Design the roof of a fan-cooled drive for a cabinet at 50 °C. It is in view, and the fans are changed through it by hand. x runs from the middle, y back from the front covers' face, z up from the case's lower edge; the roof's outside lies at z 618.

- Fans 120 mm square, centred at x −148, 0, 148, y 229. Leads leave them at y 257, on the right of the first and the left of the others.
- Snap-on fan covers hook under the roof 62.3 in front of and behind each centre. Foam under the fans pushes each cover up with some 27 N.
- Sides: 458 apart, holes 4.1 at y 35, 150, 265, z 606.
- Deck flange: top face z 616.5, holes 5.5 at the fans' x, y 150.
- Back panel: inner face y 298.5, M4 studs at x ±74, z 606.
- Front: cover seats leave 421 between them.

Yearly need: 2,000.

Three large openings weaken a roof that foam pushes upward with about 3 × 27 = 81 N, an estimate still to be tested. The shape follows from that.

The openings are 121.5 mm across and 124.6 from front to back. A fan passes with 0.75 mm at each side and 2.3 mm before and behind, and the covers' hooks catch under the front and rear edges. A notch 4 mm deep and 30 long beside each opening lets the lead through as the fan is lifted.

Only 7 mm of roof remains behind the openings, so the rear edge is folded down 22 mm. Two studs of the back panel hold this fold. Three flush press-in M4 studs tie the roof to the deck just ahead of the fans. Without these five ties, only the rivets at the two sides would resist the foam. A 14 mm front lip, 418 wide, fits between the cover seats.

The sheet is 1.5 mm DC01, laser-cut, bent, and powder-coated since it is in view.

The model, in build123d:

```python
"""Top panel. Z = 0 is the sheet's underside, at z 616.5 in the case; x and y are the case's own."""

from build123d import *

def grid(xs, ys):
    return [(x, y) for y in ys for x in xs]


def pair(half):
    return (-half, half)


def row(count, pitch, middle=0):
    return [middle + (k - (count - 1) / 2) * pitch for k in range(count)]


OVERSIZE = {4: 5.5, 6: 7.5}  # holes that take up the errors of several bends and joints
RIVET_HOLE = 4.1
WIDTH = 465
DEPTH = 300
SHEET = 1.5
CASE_X, CASE_TOP = 230.5, 618  # the case's outside; the front covers' lips reach round it with 0.8 to spare
INNER_X, INNER_TOP, INNER_BACK = CASE_X - SHEET, CASE_TOP - SHEET, DEPTH - SHEET
LAP = 22
INSERT_X = 209  # half width of what passes between the cover seats
TOP_FRONT_Y, TOP_LIP = 3, 14
TOP_RIVETS = grid([35, 150, 265], [CASE_TOP - 12])
FAN_X = row(3, 148)
FAN_Y = 229
FANS = grid(FAN_X, [FAN_Y])
FAN_OPENING, LEAD_NOTCH = (121.5, 124.6), (8, 30)  # a fan's lead passes the notch as the fan is lifted
LANE_X = pair(FAN_X[2] / 2)  # leads and plugs lie between the fans
TOP_STUDS, BACK_STUDS = grid(FAN_X, [150]), grid(LANE_X, [606])  # tie the top to the deck and to the back, against the push of the foam
FAN_LEAD_SIDE = (1, -1, -1)
FAN_LEAD_Y = 28


def panel(x0, x1, y0, y1, r=0, mode=Mode.ADD):
    """In a sketch: a rectangle between limits."""
    patches([((x0 + x1) / 2, (y0 + y1) / 2)], (abs(x1 - x0), abs(y1 - y0)), r, mode)


def patches(points, size, r=0, mode=Mode.SUBTRACT):
    """In a sketch: like rectangles, as a rule windows."""
    with Locations(*points):
        if r:
            RectangleRounded(*size, r, mode=mode)
        else:
            Rectangle(*size, mode=mode)


def holes(points, d):
    """In a sketch: like holes."""
    with Locations(*points):
        Circle(d / 2, mode=Mode.SUBTRACT)


def pierce(plane, points, d):
    """In a part: holes through all that lies across the plane."""
    with BuildSketch(plane) as circles:
        with Locations(*points):
            Circle(d / 2)
    extrude(circles.sketch, amount=WIDTH, both=True, mode=Mode.SUBTRACT)


def across(along, start, end):
    """The plane of a section drawn along X or Y, from which it is extruded over start to end."""
    return Plane.XZ.offset(-end) if along == "X" else Plane.YZ.offset(start)


def borders(line, width):
    """The right and left edges of a band along a line of points."""
    points = [Vector(*p) for p in line]
    normals = [Vector(a.Y - b.Y, b.X - a.X).normalized() for a, b in zip(points, points[1:])]
    mitres = [normals[0], *((m + n) / (1 + m.dot(n)) for m, n in zip(normals, normals[1:])), normals[-1]]
    return [[p + m * half for p, m in zip(points, mitres)] for half in pair(width / 2)]


def bent(along, line, t, start, end):
    """In a part: sheet t thick along a middle line with square bends of inside radius t."""
    right, left = borders(line, t)
    plane = across(along, start, end)
    with BuildSketch(plane) as section:
        Polygon(*right, *left[::-1], align=None)
        for k in range(1, len(line) - 1):
            turns_left = (left[k] - left[k - 1]).cross(left[k + 1] - left[k]).Z > 0
            for corner, r in zip((left[k], right[k]), (t, 2 * t) if turns_left else (2 * t, t)):
                fillet(section.vertices().sort_by_distance(corner)[0], r)
    extrude(section.sketch, amount=end - start, dir=plane.z_dir)


def flange(side, at, limits, height, t):
    """In a part: a flange on that side of a plate lying on Z = 0, its outside at `at`; a negative height folds it down."""
    out = 1 if side[0] == "+" else -1
    middle = at - out * t / 2
    bent(side[1], [(at - out * 2.5 * t, t / 2), (middle, t / 2), (middle, height if height > 0 else t + height)], t, *limits)


def laps(limits, height, t, rivets):
    """In a part: the two flanges by which a panel is riveted between the sides."""
    flange("-X", -INNER_X, limits, height, t)
    flange("+X", INNER_X, limits, height, t)
    pierce(Plane.YZ, rivets, RIVET_HOLE)


span, limits = pair(INNER_X - 2 * SHEET), (TOP_FRONT_Y + 2 * SHEET, INNER_BACK - 2 * SHEET)
with BuildPart() as top:
    with BuildSketch():
        panel(*span, *limits)
        holes(TOP_STUDS, 4)
        patches(FANS, FAN_OPENING)
        patches([(x + side * FAN_OPENING[0] / 2, FAN_Y + FAN_LEAD_Y) for x, side in zip(FAN_X, FAN_LEAD_SIDE)], LEAD_NOTCH, 3)
    extrude(amount=SHEET)
    laps(limits, -LAP, SHEET, [(y, z - INNER_TOP) for y, z in TOP_RIVETS])
    flange("+Y", INNER_BACK, span, -LAP, SHEET)
    pierce(Plane.XZ, [(x, z - INNER_TOP) for x, z in BACK_STUDS], OVERSIZE[4])
    flange("-Y", TOP_FRONT_Y, pair(INSERT_X), -TOP_LIP, SHEET)

result = top.part
```
